Between the end of a steel pin and the floor of a blind hole in porcelain, a cushion is needed that stops the pin at the right height while mortar sets round it. The floor is flat over 29 mm, then curves up at 8 mm radius. The pin's end is 30 mm across and domed at 50 mm radius; it is pressed down by hand force only, since the service load pulls it away. Afterwards the cushion must give as steel and porcelain expand differently between −40 and 60 °C. It is stuck down before the mortar goes in. Yearly need: 500,000.

The cushion must yield under a dome without pushing sideways into wet mortar. Cork does this, because it compresses with little bulging. A plain disc can be die cut from stock sheet.

At 24 mm across it lies wholly on the 29 mm flat and clear of the corner radius, so it sits level. The thickness is 3 mm. Across 24 mm, a 50 mm dome is 50 − √(50² − 12²) = 1.5 mm deep, so the pin beds in until the disc's edge is touched and 1.5 mm of cork is still left at the centre. That remainder keeps steel off porcelain. The expansion it has to absorb is only a few hundredths of a millimetre over the buried length.

The model, in OpenSCAD:

```openscad
// Pad, drawn with the hole's mouth downward: the porcelain floor is at z = 96,
// on the pad's upper face, and the pin's end meets the lower face.

$fn = 96;

HOLE_TOP = 96;
PAD_D = 24;
PAD_T = 3;
PIN_TOP = HOLE_TOP - PAD_T;

module pad(diameter, z) {
    translate([0, 0, z])
        cylinder(d = diameter, h = PAD_T);
}

pad(PAD_D, PIN_TOP);
```
